All the cabinet's cables plug into one panel, which stands across the open tray at the back of the robot's base. That panel is yours.

It stands on three M6 bosses, 22 mm inside its outer face, at 0 and ±328 mm across. Heights are from their tops; across counts from the middle, to the left as seen from outside. The tray is 712 mm wide inside, and its rim is 190 mm up. Another boss, 20 mm across and 10 mm higher than the three, stands 274 mm across and 30 mm inside the outer face.

Positions, across / up:
- power socket 190 / 70: opening 112 x 35, M4 screws at ±65 and ±16, which go on into a cast box lying flat on the inner face
- signal socket, M20: 80 / 110
- user socket, M12: 15 / 120
- air fitting, M12: −50 / 120
- earth screw, M6: 328 / 130

People push heavy plugs in by hand. The panel must be earthed. 600 a year.

One sheet does this job: 3 mm mild steel, laser cut with every opening in the same pass, then bent twice. It is zinc plated, not painted, so the earth screw meets conducting metal.

The panel is 690 mm wide, which leaves 11 mm at each side of the tray. The lower bend turns a foot inward, with three 6.6 mm holes over the bosses. The foot is notched 36 mm wide round the higher boss, which would otherwise hold it off its seats.

Plugs push up to 120 mm above the foot, and a plain edge 690 mm long would flex. The upper bend therefore turns a lip outward, 33 mm from the face, as a stiffener. With it the panel is 172 mm high, 18 mm under the tray's rim.

The face round the power socket stays flat, so the cast box can lie against it. The holes for the signal and user sockets and the air fitting are 0.4 mm over their threads.

The part in CadQuery (millimetres):

```python
"""Connector plate."""

import cadquery as cq

CLEAR = {3: 3.4, 4: 4.5, 5: 5.5, 6: 6.6, 8: 9, 10: 11, 12: 13.5, 16: 17.5}
PLATE_SCREWS = [-328, 0, 328]
EARTH_BAR = 274
SHEET = 3
POWER_INLET, SIGNAL_INLET, USER_INLET, AIR_INLET, EARTH_STUD = (190, 70), (80, 110), (15, 120), (-50, 120), (328, 130)  # across and up the connector plate
POWER_CUTOUT, POWER_SCREWS = (112, 35), [(x, y) for x in (-65, 65) for y in (-16, 16)]  # heavy-duty housing, size 24 B
WIDTH, FOOT, TOP, LIP = 690, 36, 166, 30
NOTCH_WIDTH, NOTCH_END = 36, 15
LEG_HOLES = [
    ([SIGNAL_INLET], 20.4),
    ([USER_INLET, AIR_INLET], 12.4),
    ([EARTH_STUD], CLEAR[6]),
    ([(POWER_INLET[0] + x, POWER_INLET[1] + y) for x, y in POWER_SCREWS], CLEAR[4]),
]

# A leg, a foot and a lip, bent square at a radius of one thickness
t = SHEET
part = (
    cq.Workplane("YZ")
    .moveTo(-FOOT, 0)
    .lineTo(-2 * t, 0)
    .tangentArcPoint((0, 2 * t), relative=False)
    .lineTo(0, TOP)
    .tangentArcPoint((t, TOP + t), relative=False)
    .lineTo(t + LIP, TOP + t)
    .lineTo(t + LIP, TOP + 2 * t)
    .lineTo(t, TOP + 2 * t)
    .tangentArcPoint((-t, TOP), relative=False)
    .lineTo(-t, 2 * t)
    .tangentArcPoint((-2 * t, t), relative=False)
    .lineTo(-FOOT, t)
    .close()
    .extrude(WIDTH / 2, both=True)
    .faces("<Y or >Y")
    .edges("|Z")
    .fillet(5)
)

# Notch in the foot, around the earth bar
left, right = EARTH_BAR - NOTCH_WIDTH / 2, EARTH_BAR + NOTCH_WIDTH / 2
notch = (
    cq.Workplane("XY", origin=(0, 0, -1))
    .moveTo(EARTH_BAR, -(NOTCH_END + 40) / 2)
    .rect(NOTCH_WIDTH, 40 - NOTCH_END)
    .extrude(SHEET + 2)
    .edges("|Z and >Y")
    .fillet(8)
)
part = (
    part.cut(notch)
    .edges("|Z")
    .edges(cq.selectors.BoxSelector((left - 1, -FOOT - 1, -1), (right + 1, -FOOT + 1, SHEET + 1)))
    .fillet(3)
)

# Holes in the leg and the foot
for points, d in LEG_HOLES:
    part = part.cut(cq.Workplane("XZ").pushPoints(points).circle(d / 2).extrude(SHEET))
part = part.cut(
    cq.Workplane("XY").pushPoints([(x, -22) for x in PLATE_SCREWS]).circle(CLEAR[6] / 2).extrude(SHEET)
)

# Cutout for the power inlet
part = part.cut(
    cq.Workplane("XZ").center(*POWER_INLET).rect(*POWER_CUTOUT).extrude(SHEET).edges("|Y").fillet(3)
)

result = part
```
